- Joins a diffusion pump's boiler tube to its level backing arm and guides the last vapour jet into the arm, so that gas is driven out and doesn't return.
- Distances run outward from the pump's axis along the arm's axis.
- Boiler tube: upright, 154 × 2 mm, with a 50.3 mm hole. It is open at the bottom when the collar goes in.
- Ejector: its 14 mm mouth ends at 67 mm and fires along the arm.
- Backing arm: 42.4 × 2 mm tube from 88 to 138 mm. A condenser beyond it sends oil back along the arm's floor, and this oil must reach the boiler.
- Load: 1 bar from outside; a hose may pull sideways with 100 N on the condenser, whose top is strapped to the pump body.
- Oil vapour near 220 °C, about 0.1 mbar.
- Yearly need: 300.

I turn collar and diffuser as one piece of 304L, so the jet's passage is in line with the arm without a separate part to set.

- **Mouth:** 44 mm wide and 3.5 mm from the ejector, so that it catches the spreading jet. The bore narrows to 28 mm, then to a throat 20 mm across and 20 mm long.
- **Length:** 60 mm in all. The diffuser runs on inside the arm with a 2 mm wall and ends 7.5 mm before the arm does, so it adds nothing to the pump's width.
- **Weld to the boiler tube:** the collar starts at 70.5 mm. Beside the hole the tube's inner face lies at √(75² − 25²) = 70.7 mm, so the rim shows all round and can be welded from inside. At the sides, where the two are level, it is 3 mm thick, close to the tube's 2 mm.
- **Oil return:** a 2.5 mm hole level with the arm's floor. It has 1.6% of the throat's area, so little gas slips back.

The model, in OpenSCAD:

```openscad
// Arm collar. z runs outward along the arm from the collar's inner end,
// 70.5 mm from the pump's axis; y points up, so the oil return is at the bottom.

$fn = 96;
eps = 0.01;

WALL = 2;
ARM_D = 42.4;
COLLAR_D = 50;
COLLAR_L = 17.5;

// the collar runs on inside the arm
DIFFUSER_D = 20;
DIFFUSER_L = 60;
THROAT_L = 20;
OIL_RETURN_D = 2.5;

OIL_RETURN = [0, WALL + (OIL_RETURN_D - ARM_D) / 2, 0];

r = COLLAR_D / 2;
throat = DIFFUSER_D / 2;
cone = DIFFUSER_L - THROAT_L;

module turned(points) {
    rotate_extrude() polygon(points);
}

// its bore is the ejector's diffuser
module collar() {
    difference() {
        turned([
            [r - 3, 0],
            [r, 0],
            [r, COLLAR_L - 1],
            [r - 1, COLLAR_L],
            [throat + 6, COLLAR_L],
            [throat + WALL, cone],
            [throat + WALL, DIFFUSER_L],
            [throat, DIFFUSER_L],
            [throat, cone],
            [throat + 4, 15]
        ]);
        translate(OIL_RETURN)
            cylinder(d = OIL_RETURN_D, h = COLLAR_L + eps);
    }
}

collar();
```
